A navigation scanner of 2.4 kg rides in a shallow housing on top of a post, and this is the housing's floor, needed 40 times a year. With the post's axis as zero, the post is an 80 × 120 mm steel tube, long side fore and aft, welded underneath; the scanner, 115 mm wide and 120 mm long, is centred 150 mm ahead and held from below by four M6 screws, 70 mm apart across and 60 mm along; and four lid supports are welded on 105 mm to each side, 130 mm ahead and 60 mm behind. Two 7 mm cables come up inside the post through a rubber bush for a 50 mm hole, a 3 mm rim is welded round the edge, and the whole housing may be 330 mm wide and 400 mm long.

The floor holds the scanner level on an overhang and joins everything else in the housing by welding. The load is small: 2.4 kg at 90 mm ahead of the post gives 2.1 N m, about 6 MPa in a strip of 5 mm plate as wide as the post. I choose 5 mm S235, which also leaves the M6 × 12 screws 7 mm of thread in the scanner.

The plate is 294 mm wide at its square rear and narrows by a shoulder on each side to a round front of 125 mm radius. It is 340 mm long. The front lid supports still stand clear of the edge.

The cable hole is 50 mm, on the post's axis. The four scanner holes are 6.6 mm; the rear pair lies 60 mm ahead of the post, so a key reaches them from below. Outline and holes come from one laser cut, with no bend and no thread.

CAD program (OpenSCAD, mm):

```openscad
// Head floor. The post's axis stands at x = 0, y = 70; the front points to -y, and the underside lies on z = 0.

$fn = 192;

BAND_LAND = 6;
POST_Y = 345;
POST_WAY = 50;
HEAD_X = 150;
HEAD_Y = 275;
HEAD_L = 165;
HEAD_T = 3;
HEAD_FLOOR_T = 5;
SHOULDER_R = 30;  // the head's square rear part blends into its narrower round front
SHOULDER_ANGLE = 45;
HEAD_R = HEAD_X - 2 * SHOULDER_R * (1 - cos(SHOULDER_ANGLE)) - BAND_LAND * sin(SHOULDER_ANGLE);
NAV_Y = 195;
NAV_SCREWS = [for (x = [-35, 35], y = [-30, 30]) [x, y]];
CLEAR_6 = 6.6;

function polar(radius, angle, centre = [0, 0]) =
    centre + radius * [cos(angle), sin(angle)];

function arc(radius, from, to, centre) =
    let (steps = ceil($fn * abs(to - from) / 360))
    [for (i = [0:steps]) polar(radius, from + (to - from) * i / steps, centre)];

module holes(diameter, spots) {
    for (spot = spots)
        translate(spot) circle(d = diameter);
}

module head_plan(inset = HEAD_T) {
    shoulder = [SHOULDER_R - HEAD_X, 0];
    hollow = shoulder
        + polar(2 * SHOULDER_R, 180 + SHOULDER_ANGLE)
        + polar(BAND_LAND, SHOULDER_ANGLE - 90);
    front = [0, hollow.y - BAND_LAND];

    // the left side, from the rear to the round front
    side = concat(
        [[inset - HEAD_X, HEAD_L - inset]],
        arc(SHOULDER_R - inset, 180, 180 + SHOULDER_ANGLE, shoulder),
        arc(SHOULDER_R + inset, SHOULDER_ANGLE, 0, hollow)
    );

    polygon(concat(
        side,
        arc(HEAD_R - inset, 180, 360, front),
        [for (i = [len(side) - 1:-1:0]) [-side[i].x, side[i].y]]
    ));
}

linear_extrude(HEAD_FLOOR_T)
    difference() {
        head_plan();
        holes(POST_WAY, [[0, POST_Y - HEAD_Y]]);
        holes(CLEAR_6, [for (s = NAV_SCREWS) [s.x, NAV_Y - HEAD_Y + s.y]]);
    }
```
